Please design the carriage between two swinging arms and the drying beam of our floor robot. The beam must come off by hand, and must pull free rearward if it snags.

Datum: midway between the arms' rear pivots, y to the rear.
- Arm pivots: M8 shoulder screws at x ±70, y 0.
- Centring spring's post: the same screw at x 0, y −27.
- Castors under the carriage: M8 screws at x ±215, y −40.
- Beam, flat under the carriage: hand knobs with M8 studs at x ±150, y 39.4.
- Suction pipe, 38 across, rising from the beam at x 0, y 46.
- The lifting frame ends at y −80. The arms are 170 long and swing ±20°, and the carriage stays parallel.

Each castor carries up to 135 N. Wet, with detergent. 200 a year.

All the interfaces lie in one plane, so a single flat plate will do: 6.35 mm S235, laser-cut and powder coated.

The knobs sit in slots 8.6 wide that open to the rear. Loosened, they let the beam slide out; snagged, it drags itself out the same way. The rear edge lies 16 mm behind the knobs' centres.

At full swing the arms draw the carriage forward by 170 × (1 − cos 20°) = 10.3 mm. The front edge is at y −65, 15 behind the lifting frame, so 4.7 mm remain.

A notch in the rear edge, down to y 18, clears the suction pipe by 9 mm. The plate is 510 wide, 40 beyond each castor.

The castors' loads bend it equally all the way between the arm pivots, so it is stressed most in the middle, where the notch and the post's thread leave 83 − 8 = 75 mm: 135 N × 145 mm over 75 × 6.35² / 6 = 504 mm³ is 39 MPa. The three shoulder screws go straight into the plate, in holes of 6.8 tapped M8 at x ±70, y 0 and at x 0, y −27. The castor screws pass through holes of 9 at x ±215, y −40. All five are cut with the outline; without them neither the arms, the spring nor the castors could be fixed to the plate.

The model, in OpenSCAD:

```openscad
// Squeegee mount. The datum between the arms' rear pivots lies at y = 600 here; z = 0 is the underside, against the beam.

$fn = 96;
eps = 1;

P6 = 6.35;
SQUEEGEE_R = 1698;
SQUEEGEE_REAR = 646;
SQUEEGEE_CENTRE = SQUEEGEE_REAR - SQUEEGEE_R;
KNOB_X = 150;
CASTOR_AT = [215, 560];
ARM_X = 70;
ARM_Y = 430;
ARM_L = 170;
CENTRING_Y = 511;
CENTRING_L = 62;
FRAME_END = 520;
TAP_DRILL = 6.8;  // M8
CLEARANCE = 9;  // M8

KNOB_Y = SQUEEGEE_CENTRE + sqrt(pow(SQUEEGEE_R, 2) - pow(KNOB_X, 2));

front = FRAME_END + 15;
wide = CASTOR_AT[0] + 40;
rear = KNOB_Y + 16;

// x, y and corner radius
half = [
    [wide, front, 10],
    [wide, front + 52, 10],
    [KNOB_X + 26, rear, 8],
    [42, rear, 5],
    [26, SQUEEGEE_REAR - 28, 8]
];

function unit(v) = v / norm(v);

// The arc that rounds corner p, between its neighbours a and b, by radius r.
function corner(a, p, b, r) =
    let (
        u = unit(a - p),
        v = unit(b - p),
        h = acos(u * v) / 2,
        c = p + unit(u + v) * r / sin(h),
        t = p + u * r / tan(h) - c,
        start = atan2(t[1], t[0]),
        sweep = (cross(u, v) < 0 ? 1 : -1) * (180 - 2 * h),
        n = ceil(abs(sweep) * $fn / 360)
    )
    [for (i = [0:n]) c + r * [cos(start + sweep * i / n), sin(start + sweep * i / n)]];

// A face through corner points, each rounded by the radius that follows it.
module shape(points) {
    n = len(points);
    xy = [for (p = points) [p[0], p[1]]];
    polygon([
        for (i = [0:n - 1])
            each corner(xy[(i + n - 1) % n], xy[i], xy[(i + 1) % n], points[i][2])
    ]);
}

module hole(at, d) {
    translate([at[0], at[1], -eps])
        cylinder(d = d, h = P6 + 2 * eps);
}

difference() {
    linear_extrude(P6)
        shape(concat(half, [for (i = [len(half) - 1:-1:0]) [-half[i][0], half[i][1], half[i][2]]]));

    for (side = [-1, 1]) {
        // slots for the knobs, open to the rear
        hull() {
            hole([side * KNOB_X, KNOB_Y], 8.6);
            hole([side * KNOB_X, KNOB_Y + 40], 8.6);
        }
        hole([side * ARM_X, ARM_Y + ARM_L], TAP_DRILL);  // tapped M8 for the shoulder screws
        hole([side * CASTOR_AT[0], CASTOR_AT[1]], CLEARANCE);  // the castors' screws pass through
    }
    hole([0, CENTRING_Y + CENTRING_L], TAP_DRILL);  // tapped M8 for the shoulder screw
}
```
